- Passes 350 A into a moving 1.2 mm welding wire and aims it.
- Datum: the tip's shoulder; + is forward.
- Holder: 9 mm end face at the datum. M6 thread, 12 mm deep, opened to 6.4 mm for the first 2 mm. A 2.2 mm guide about 15 mm behind the datum sends the wire in.
- The wire must leave at +36, and the whole tip is 45 mm long, to interchange with the common type.
- Nozzle round it: 13 mm bore from +18 to its mouth at +31. Shielding gas flows between.
- Changed on the robot with one spanner; tightened dry to 3 N m.
- Its end reaches 400 °C, with spatter.
- 2,000 a year go out with new torches.

The tip must conduct well and stay hard at 400 °C, which points to copper in the grade CuCr1Zr. It is turned from tube drawn with the contact bore. That 1.35 mm bore gives the wire 0.15 mm of clearance and has no step to catch it. A 60° funnel, 3.2 mm wide, gathers the wire at the rear.

The body is 9 mm across, like its seat. From +18 it tapers to 7 mm, so the gas gap widens from 2 mm towards the nozzle's mouth. The end is rounded by 2 mm.

The 9 mm tail has no relief groove, which would weaken it beside the shoulder. Its thread runs out there instead, into a 0.2 mm radius that the holder's 6.4 mm opening clears. The shoulder's edge is broken by only 0.1 mm, which keeps 29 mm² of contact. Two flats, 7 mm apart, take the spanner.

The model, in CadQuery:

```python
"""Contact tip. Z points forward, from the shoulder."""

import math
import cadquery as cq

GUIDE_POINT = 60  # funnel that leads the wire in
TIP_THREAD = (6, 1)  # M6 of the standard 45 mm contact tip
THREAD_LEAD = 0.7  # chamfer of a male thread, in pitches
TIP_END_D, TIP_ROUND = 7, 2
TIP_L, TIP_TAIL = 45, 9
TIP_END = TIP_L - TIP_TAIL
TIP_D, TIP_CONE_Z = 9, 18
TIP_FLATS, TIP_FLAT_Z, TIP_FLAT_L = 7, 3, 6
TIP_BORE, TIP_FUNNEL_D = 1.35, 3.2  # the drawn bore runs through without a step
TIP_ROOT_R = 0.2
TIP_EDGE = 0.1


def point_l(d, angle):
    """Length of a drill's point."""
    return d / 2 * math.tan(math.radians(90 - angle / 2))


def turned(*corners):
    """Round body about Z, through corners (diameter, z), closed along the axis."""
    ends = [(0, z) for d, z in (corners[-1], corners[0]) if d]
    points = [(d / 2, z) for d, z in corners] + ends
    return cq.Workplane("XZ").polyline(points).close().revolve(360, (0, 0, 0), (0, 1, 0))


def flats(across, d, z, length):
    """What two spanner flats take off a diameter d, from height z."""
    return (
        cq.Workplane("XY", origin=(0, 0, z))
        .rarray(1, across + d, 1, 2)
        .rect(2 * d, d)
        .extrude(length)
    )


def rims(*places):
    """Filter for the circular edges about Z at the places (diameter, z)."""
    return lambda e: e.geomType() == "CIRCLE" and any(
        abs(2 * e.radius() - d) < 1e-3 and (e.Center() - cq.Vector(0, 0, z)).Length < 1e-3
        for d, z in places
    )


thread_d = TIP_THREAD[0]
tip = (
    turned((thread_d, -TIP_TAIL), (thread_d, 0), (TIP_D, 0), (TIP_D, TIP_CONE_Z), (TIP_END_D, TIP_END))
    .cut(turned((TIP_FUNNEL_D, -TIP_TAIL), (0, point_l(TIP_FUNNEL_D, GUIDE_POINT) - TIP_TAIL)))
    .faces(">Z").workplane(origin=(0, 0, TIP_END)).hole(TIP_BORE)
)
tip = tip.edges().filter(rims((TIP_END_D, TIP_END))).fillet(TIP_ROUND)
tip = tip.edges().filter(rims((thread_d, -TIP_TAIL))).chamfer(THREAD_LEAD * TIP_THREAD[1])
tip = tip.edges().filter(rims((TIP_D, 0), (TIP_BORE, TIP_END))).chamfer(TIP_EDGE)
tip = tip.edges().filter(rims((thread_d, 0))).fillet(TIP_ROOT_R)
tip = tip.cut(flats(TIP_FLATS, TIP_D, TIP_FLAT_Z, TIP_FLAT_L))

result = tip
```
